Bare chips and copper tracks only 1 mm apart, with up to 1200 V between them, need a filling that insulates them from -40 to 125 °C without loading their solder joints. They sit in a plastic chamber of about 63 x 17 mm, above a ceramic plate whose top is 0.93 mm over the module's cooling face, the datum. Four control tabs hang into it through a plug recess at one end, whose underside is at 16.75 mm; elsewhere the chamber is open up to a lid at 25 mm, over a length of 55 mm, and 200,000 are filled a year. From the lid hang three bosses, down to 17.5 mm, and six ribs, down to 16.75 mm, which bear on the straps of the three power terminals.

Only something very soft can wrap soldered parts over 165 K without pulling on them, so the filling is silicone gel. It is poured under vacuum, because air holds less voltage than gel, and a bubble at a copper edge, where the field peaks, could discharge.

The level is the one free size. It must wet the tabs right up to the plastic, so it has to pass the recess's underside at 16.75 mm. A top at 18 mm does so with 1.25 mm to spare. The lid's bosses then dip 0.5 mm into the gel and its ribs 1.25 mm, so the lid goes on before the gel cures.

Above it must stay air. The gel's gross volume is 63 x 17 x 17 mm, about 18 cm³. At roughly 0.1% per kelvin it grows by up to 1.8 cm³ over 100 K. The space up to the lid is 55 x 16.4 x 7 mm, 6.3 cm³ before the lid's own bosses, so the gel can swell without lifting the lid.

The model, in build123d:

```python
"""Gel."""

from functools import cache
from math import radians, tan
from build123d import *

LENGTH, WIDTH, DRAFT, CORNER_R = 92, 20.8, 0.75, 0.5
PROUD = 0.25  # the cooling face stands so far below the feet
SEAM_H = 24.6
BAY_X = (25.4, 33.1)
BAY_FLOOR = 19.5
BAY_WALL, BAY_FLOOR_T = 1.7, 3
RIB_X = 24.6
RIB_T = 1.1
RIB_DOWN = 3  # the rib runs on under the floor, between the two pairs of tails
LEDGE, BASE_PLAY, SEAL_T = 1, 0.2, 0.8  # rebate of the substrate and its glue line
SEAT_L, SEAT_W, SEAT_PITCH = 12, 0.8, 28  # four hard seats press the substrate on the sink beside the chips
LID_X, LID_W, LID_H, LID_EDGE = (-34.2, 26.5), 20.3, 28.5, 0.3
GROOVE_XS, GROOVE_W, GROOVE_DEPTH = (-15, 5), 4, 2
KEY_Y, KEY_DEPTH = 6.4, 1  # notches that key the plugs
LID_WALL, LIP_H, LIP_PLAY, BOSS_D, SLOT_PLAY, LEAD_IN = 1.75, 2, 0.15, 12, 0.2, 0.7
POCKET_AF, POCKET_DEPTH, WELL_D, WELL_DEPTH = 8.25, 4.1, 5.6, 9.5  # the nut stands proud and seats the strap's head
KEEPER_PITCH, KEEPER_L, KEEPER_DEPTH = 4, 3, 12  # two ribs bear on each strap's knee and take an upward pull off the solder
LID_GLUE = 0.15  # the lid lands on the three knees, and its glue line takes up the scatter of heights
TERMINALS = ((-25, 0), (-5, 0), (15, 180))
STRAP_W, STRAP_T, STRAP_R, STRAP_H = 10, 1, 1, 30.2
LEG_Y, TIP_Y, TIP_R = 7, 6.4, 9
EYE_W, EYE_L = 5.8, 6.4
WINDOW_W, WINDOW_PITCH, WINDOW_REACH = 2.4, 3.7, 2.1
HEEL_Y, TOE_Y = 7.5, 3.5
BOW_Y, BOW_Z = 0.5, 5  # the bow between toe and knee takes up heat movement and the housing's flex
TAB_X, TAB_YS, TAB_H = 30, (-6.9, -2.5, 2.5, 6.9), 27.3
TAB_W, TAB_T, TAB_CHAMFER, TAB_HOLE_D, TAB_HOLE_DOWN = 2.8, 0.8, 0.5, 1.2, 2.1
TAB_BEVEL = 0.15
WING_W, WING_L, WING_DOWN = 4.4, 1.2, 1.6
TAIL_L, TAIL_SHIFT, EYELET_DOWN = 16, 0.8, 14.5  # the tail ends in a solder eyelet near the housing's open underside
BASE_L, BASE_W = 65, 19  # base of TO-240AA
CERAMIC_T, FOIL_T = 0.63, 0.3
MARGIN = 2
ISLAND_GAP, ISLAND_R = 1, 0.5
FIELD_X, FIELD_Y = BASE_L / 2 - MARGIN, BASE_W / 2 - MARGIN
CATHODE_ISLAND = ((-16.5, -FIELD_Y), (5, -FIELD_Y), (5, -3), (-15, -3), (-15, -4.5), (-16.5, -4.5))
ANODE_ISLAND = ((6, -FIELD_Y), (FIELD_X, -FIELD_Y), (FIELD_X, FIELD_Y), (7.5, FIELD_Y), (7.5, 3.5), (6, 3.5))
CHIPS = ((-21.5, 2, -90), (11.5, -2, 90))  # place and turn
CHIP_W, CHIP_T = 10, 0.4
CATHODE_W, CONTACT_T, GATE_W, GATE_CORNER = 8, 0.05, 1.4, 3.8
PAD_L, PAD_W, PAD_AT = 6, 2.5, (-2.5, -7.75)  # from its chip's centre
CLIP_W, CLIP_T, CLIP_END, CLIP_BROW, CLIP_TOE, VENT_D = 5, 0.6, 10.5, 5.2, 9.2, 1.5
LINK_W, LINK_T, LINK_BROW, LINK_END = 1, 0.3, 5.6, 8.5
ARCH_Y, ARCH_H = 3.8, 1  # clip and link arch over the chip's edge
GEL_TOP = 18  # the gel covers the tabs' tails to their roots; the air above lets it swell
SLOPE = tan(radians(DRAFT))
CERAMIC_Z = FOIL_T + CERAMIC_T
ISLAND_Z = CERAMIC_Z + FOIL_T
REBATE = CERAMIC_Z + SEAL_T - PROUD
REBATE_L, REBATE_W = BASE_L + 2 * BASE_PLAY, BASE_W + 2 * BASE_PLAY
BAY_DEPTH = SEAM_H - BAY_FLOOR
MOUTH_X = BAY_X[0] - BAY_WALL
MOUTH_W = BASE_W - 2 * LEDGE - 2 * (SEAM_H - REBATE) * SLOPE
LID_T = LID_H - SEAM_H - LID_GLUE
STRAP_RISE = PROUD + STRAP_H - ISLAND_Z
GATE_AT = (CATHODE_W - GATE_W) / 2
KNEE_Z = PROUD + LID_H - KEEPER_DEPTH - ISLAND_Z - STRAP_T / 2
STRAP_PATH = ((-TOE_Y, STRAP_T / 2), (-HEEL_Y, STRAP_T / 2),
              (-HEEL_Y, BOW_Z), (-BOW_Y, BOW_Z), (-BOW_Y, KNEE_Z), (-LEG_Y, KNEE_Z),
              (-LEG_Y, STRAP_RISE - STRAP_T / 2), (TIP_Y, STRAP_RISE - STRAP_T / 2))
AT_TERMINALS = [Location((x, 0, 0), (0, 0, turn)) for x, turn in TERMINALS]
AT_STRAPS = [Pos(0, 0, ISLAND_Z) * at for at in AT_TERMINALS]
AT_CHIPS = [Location((x, y, ISLAND_Z), (0, 0, turn)) for x, y, turn in CHIPS]
AT_LINKS = [at * Location((-GATE_AT, 0, 0), (0, 0, 180)) for at in AT_CHIPS]
AT_PADS = [at * Pos(*PAD_AT, -FOIL_T) for at in AT_CHIPS]
AT_HOUSING, AT_LID = Pos(0, 0, PROUD), Pos(0, 0, PROUD + LID_H - LID_T)
TAB_SEATS = [Location((TAB_X, y, BAY_FLOOR), (90, 0, 0)) for y in TAB_YS]
AT_TABS = [AT_HOUSING * seat for seat in TAB_SEATS]


def span(x0, x1, width):
    """A rectangle from x0 to x1, centred across."""
    return Pos((x0 + x1) / 2, 0) * Face.make_rect(x1 - x0, width)


def extrude_down(top, depth, mode=Mode.SUBTRACT):
    """Runs the last sketch down from the height top, with draft."""
    add(Location((0, 0, top), (180, 0, 0)) * extrude(amount=depth, taper=DRAFT, mode=Mode.PRIVATE), mode=mode)


def strip_section(path, thickness, radius):
    """Side view of a strip that is bent along a centre line."""
    with BuildSketch(Plane.YZ) as section:
        with BuildLine():
            FilletPolyline(*path, radius=radius + thickness / 2)
        trace(line_width=thickness)
    return section.sketch


def rise(start, thickness):
    """Centre line along the chip's top, and up from it at 45 degrees."""
    on_chip = CHIP_T + thickness / 2
    return (start, on_chip), (ARCH_Y, on_chip), (ARCH_Y + ARCH_H, on_chip + ARCH_H)


def fall(brow, end, thickness):
    """Centre line from the arch's top, down at 45 degrees, and along the copper."""
    low, drop = thickness / 2, CHIP_T + ARCH_H
    return (brow, low + drop), (brow + drop, low), (end, low)


CLIP_CREST = CHIP_T + ARCH_H + CLIP_T / 2
CLIP_PATH = (*rise(-CATHODE_W / 2, CLIP_T), (CLIP_END, CLIP_CREST))
TONGUE_PATH = ((CATHODE_W / 2, CLIP_CREST), *fall(CLIP_BROW, CLIP_TOE, CLIP_T))
LINK_PATH = (*rise(GATE_AT - GATE_W / 2, LINK_T), *fall(LINK_BROW, LINK_END, LINK_T))


@cache
def room():
    """The inside of the housing: the substrate's rebate, and the shaft that runs on under the plug recess."""
    with BuildPart() as inside:
        with BuildSketch():
            Rectangle(REBATE_L, REBATE_W)
        extrude(amount=REBATE, taper=DRAFT)
        with BuildSketch(Plane.XY.offset(REBATE)):
            RectangleRounded(BASE_L - 2 * LEDGE, BASE_W - 2 * LEDGE, CORNER_R)
        extrude(amount=SEAM_H - REBATE, taper=DRAFT)
        with BuildSketch():
            add(span(MOUTH_X, LENGTH / 2, WIDTH))
        extrude_down(SEAM_H, BAY_DEPTH + BAY_FLOOR_T)
        with BuildSketch():
            add(span(RIB_X, LENGTH / 2, RIB_T))
        extrude_down(BAY_FLOOR - BAY_FLOOR_T, RIB_DOWN)
        # The seats reach through the glue line to the ceramic, and so set how far the base stands proud
        with BuildSketch():
            with GridLocations(SEAT_PITCH, BASE_W - 2 * LEDGE + SEAT_W, 2, 2):
                Rectangle(SEAT_L, SEAT_W)
        extrude_down(REBATE, SEAL_T)
    return inside.part


def lid_coring():
    """The hollows under the lid's three platforms, round the nut bosses, and the straps' slots."""
    starts = [LID_X[0], *[x + GROOVE_W / 2 for x in GROOVE_XS]]
    ends = [*[x - GROOVE_W / 2 for x in GROOVE_XS], MOUTH_X - LIP_PLAY]
    side = STRAP_T / 2 + SLOT_PLAY
    with BuildPart() as coring:
        with BuildSketch():
            for x0, x1 in zip(starts, ends):
                add(span(x0 + LID_WALL, x1 - LID_WALL, LID_W - 2 * LID_WALL))
            with Locations(*AT_TERMINALS):
                Circle(BOSS_D / 2, mode=Mode.SUBTRACT)
            add(span(*LID_X, WELL_D), mode=Mode.SUBTRACT)
        extrude(amount=LID_T - LID_WALL)
        with BuildSketch(Plane.YZ):
            with Locations((-LEG_Y, LID_T - LID_WALL)):
                Polygon((-side - LEAD_IN, 0), (side, 0), (side, LID_WALL), (-side, LID_WALL), (-side, LEAD_IN), align=None)
        slot = extrude(amount=STRAP_W / 2 + SLOT_PLAY, both=True, mode=Mode.PRIVATE)
        add([at * slot for at in AT_TERMINALS])
    return coring.part


def keeper():
    """A rib that hangs from the lid beside a strap; its chamfers lead the strap's tip in and leave the bow free."""
    outer = LEG_Y - STRAP_T / 2 - SLOT_PLAY
    with BuildPart() as rib:
        with BuildSketch():
            with Locations((0, outer - KEEPER_L / 2)):
                Rectangle(LID_WALL, KEEPER_L)
        extrude_down(LID_T - LID_WALL, KEEPER_DEPTH - LID_WALL, Mode.ADD)
        with BuildSketch(Plane.YZ):
            with Locations((KEEPER_L / 2 - outer, LID_T - KEEPER_DEPTH)), GridLocations(KEEPER_L, 0, 2, 1):
                RegularPolygon(STRAP_R, 4)
        extrude(amount=LID_WALL, both=True, mode=Mode.SUBTRACT)
    return rib.part


@cache
def make_lid():
    with BuildPart() as lid:
        with BuildSketch() as plan:
            add(span(*LID_X, LID_W))
            fillet(plan.vertices(), CORNER_R)
        extrude(amount=LID_T, taper=DRAFT)
        fillet(lid.edges().group_by(Axis.Z)[-1], LID_EDGE)
        # Creepage grooves
        with BuildSketch():
            with Locations(*[(x, 0) for x in GROOVE_XS]):
                Rectangle(GROOVE_W, 2 * LID_W)
        extrude_down(LID_T, GROOVE_DEPTH)
        # Notches for the rib and for the plugs' keys
        with BuildSketch():
            add(span(RIB_X - 2 * SLOT_PLAY, TAB_X, RIB_T + 2 * SLOT_PLAY))
            with Locations((LID_X[1], -KEY_Y), (LID_X[1], KEY_Y)):
                RegularPolygon(KEY_DEPTH, 4)
        extrude_down(LID_T, LID_T)
        add(lid_coring(), mode=Mode.SUBTRACT)
        # Lips that pass the screws' torque to the housing
        with BuildSketch():
            with Locations(*[(x, 0) for x in (*GROOVE_XS, MOUTH_X - LIP_PLAY - LID_WALL / 2)]):
                Rectangle(LID_WALL, MOUTH_W - 2 * LIP_PLAY)
        extrude_down(0, LIP_H, Mode.ADD)
        # Bosses with a pocket for the nut and a closed well for the screw's tip
        for d, depth in ((BOSS_D, POCKET_DEPTH), (WELL_D + 2 * LID_WALL, WELL_DEPTH)):
            with BuildSketch():
                with Locations(*AT_TERMINALS):
                    Circle(d / 2)
            extrude_down(0, depth + LID_WALL - LID_T, Mode.ADD)
        with Locations(*AT_TERMINALS), GridLocations(KEEPER_PITCH, 0, 2, 1):
            add(keeper())
        with BuildSketch():
            with Locations(*AT_TERMINALS):
                RegularPolygon(POCKET_AF / 2, 6, major_radius=False)
        extrude_down(LID_T, POCKET_DEPTH)
        with BuildSketch():
            with Locations(*AT_TERMINALS):
                Circle(WELL_D / 2)
        extrude_down(LID_T, WELL_DEPTH)
    return lid.part


def fold_windows():
    """Two windows that run round the strap's fold and soften it."""
    fold = (0, -LEG_Y - STRAP_T / 2, STRAP_RISE)
    with BuildPart() as windows:
        for normal, mode in (((0, 0, 1), Mode.ADD), ((0, -1, 0), Mode.INTERSECT)):
            with BuildSketch(Plane(fold, x_dir=(1, 0, 0), z_dir=normal)):
                with GridLocations(WINDOW_PITCH, 0, 2, 1):
                    SlotOverall(2 * WINDOW_REACH, WINDOW_W, rotation=90)
            extrude(amount=-WINDOW_W, mode=mode)
    return windows.part


@cache
def make_power_terminal():
    with BuildPart() as terminal:
        extrude(strip_section(STRAP_PATH, STRAP_T, STRAP_R), STRAP_W / 2, both=True)
        # Rounded tip, and the oblong eye for an M5 screw
        with BuildSketch():
            with Locations((0, TIP_Y - TIP_R)):
                Circle(TIP_R)
        extrude(amount=STRAP_RISE, mode=Mode.INTERSECT)
        with BuildSketch(Plane.XY.offset(STRAP_RISE)):
            SlotOverall(EYE_L, EYE_W, rotation=90)
        extrude(amount=-STRAP_T, mode=Mode.SUBTRACT)
        add(fold_windows(), mode=Mode.SUBTRACT)
    return terminal.part


@cache
def make_control_tab():
    blade = TAB_H - BAY_FLOOR
    with BuildPart() as tab:
        with BuildSketch() as outline:
            with Locations((0, -WING_DOWN)):
                Rectangle(TAB_W, blade + WING_DOWN, align=(Align.CENTER, Align.MIN))
                Rectangle(WING_W, WING_L)
            with Locations((-TAIL_SHIFT, -TAIL_L)):
                Rectangle(TAB_W, TAIL_L - WING_DOWN, align=(Align.CENTER, Align.MIN))
            rows = outline.vertices().group_by(Axis.Y)
            chamfer(rows[0] + rows[-1], TAB_CHAMFER)
            with Locations((0, blade - TAB_HOLE_DOWN), (-TAIL_SHIFT, -EYELET_DOWN)):
                Circle(TAB_HOLE_D / 2, mode=Mode.SUBTRACT)
        extrude(amount=TAB_T / 2, both=True)
        chamfer(tab.edges().group_by(Axis.Y)[-1].filter_by(Axis.X), TAB_BEVEL)
    return tab.part


def make_ceramic():
    with BuildPart() as ceramic:
        with BuildSketch():
            Rectangle(BASE_L, BASE_W)
        extrude(amount=CERAMIC_T)
    return ceramic.part


def make_base_seal():
    """The adhesive fills the rebate, over the ceramic's rim and round its edge."""
    with BuildPart() as seal:
        with BuildSketch(Plane.XY.offset(FOIL_T)):
            Rectangle(REBATE_L, REBATE_W)
            RectangleRounded(BASE_L - 2 * LEDGE, BASE_W - 2 * LEDGE, CORNER_R, mode=Mode.SUBTRACT)
        extrude(amount=CERAMIC_T + SEAL_T)
        add(AT_HOUSING * room(), mode=Mode.INTERSECT)
        add(Pos(0, 0, FOIL_T) * make_ceramic(), mode=Mode.SUBTRACT)
    return seal.part


def foil(outline):
    # The substrate's copper is blanked and held in a furnace jig for bonding, instead of etched after it
    with BuildPart() as copper:
        with BuildSketch() as plan:
            add(outline)
            fillet(plan.vertices(), ISLAND_R)
        extrude(amount=FOIL_T)
    return copper.part


def make_gate_pad():
    return foil(Rectangle(PAD_L, PAD_W))


def make_cathode_island():
    return foil(Polygon(*CATHODE_ISLAND, align=None))


def pad_gaps():
    """The room that the islands leave for the gate pads."""
    return [Pos(0, 0, -CERAMIC_Z) * at * Face.make_rect(PAD_L + 2 * ISLAND_GAP, PAD_W + 2 * ISLAND_GAP) for at in AT_PADS]


def make_anode_island():
    with BuildSketch() as plan:
        Polygon(*ANODE_ISLAND, align=None)
        add(pad_gaps(), mode=Mode.SUBTRACT)
    return foil(plan.sketch)


def make_common_island():
    others = [offset(Polygon(*corners, align=None), ISLAND_GAP, kind=Kind.INTERSECTION) for corners in (CATHODE_ISLAND, ANODE_ISLAND)]
    with BuildSketch() as plan:
        Rectangle(2 * FIELD_X, 2 * FIELD_Y)
        add(others + pad_gaps(), mode=Mode.SUBTRACT)
    return foil(plan.sketch)


def cathode_face():
    """The chip's top contact, with one corner left free for the gate."""
    with BuildSketch() as cathode:
        Rectangle(CATHODE_W, CATHODE_W)
        chamfer(cathode.vertices().sort_by_distance((-GATE_AT, -GATE_AT))[0], GATE_CORNER)
    return cathode.sketch


def make_thyristor_chip():
    with BuildPart() as chip:
        with BuildSketch():
            Rectangle(CHIP_W, CHIP_W)
        extrude(amount=CHIP_T - CONTACT_T)
        # The underside is the anode; cathode and gate lie on top
        with BuildSketch():
            add(cathode_face())
            with Locations((-GATE_AT, -GATE_AT)):
                Rectangle(GATE_W, GATE_W)
        extrude(amount=CHIP_T)
    return chip.part


def make_cathode_clip():
    half, root = CATHODE_W / 2, CLIP_END - CLIP_W
    with BuildPart() as clip:
        extrude(strip_section(CLIP_PATH, CLIP_T, CLIP_T), half, both=True)
        # A plate on the cathode, clear of the gate and vented for the solder
        with BuildSketch():
            add(cathode_face())
            Polygon((-half, 0), (half, 0), (half, CLIP_END), (CLIP_W - half, CLIP_END), (-half, root), align=None)
            Circle(VENT_D / 2, mode=Mode.SUBTRACT)
        extrude(amount=CLIP_CREST + CLIP_T, mode=Mode.INTERSECT)
        # The tongue lands to one side, which leaves the common island a wide way past
        tongue = extrude(strip_section(TONGUE_PATH, CLIP_T, CLIP_T), CLIP_W / 2, both=True, mode=Mode.PRIVATE)
        add(Location((0, root + CLIP_W / 2, 0), (0, 0, -90)) * tongue)
    return clip.part


def make_gate_link():
    with BuildPart() as link:
        extrude(strip_section(LINK_PATH, LINK_T, LINK_T), LINK_W / 2, both=True)
    return link.part


on_ceramic = [Pos(0, 0, CERAMIC_Z)]
embedded = ((make_common_island(), on_ceramic), (make_cathode_island(), on_ceramic), (make_anode_island(), on_ceramic),
            (make_gate_pad(), AT_PADS), (make_thyristor_chip(), AT_CHIPS), (make_cathode_clip(), AT_CHIPS),
            (make_gate_link(), AT_LINKS), (make_power_terminal(), AT_STRAPS), (make_control_tab(), AT_TABS),
            (make_base_seal(), [Pos(0, 0, 0)]), (make_lid(), [AT_LID]))
with BuildPart() as gel:
    add(AT_HOUSING * room())
    split(bisect_by=Plane.XY.offset(CERAMIC_Z))
    split(bisect_by=Plane.XY.offset(GEL_TOP), keep=Keep.BOTTOM)
    for piece, places in embedded:
        add([at * piece for at in places], mode=Mode.SUBTRACT)

result = gel.part
```
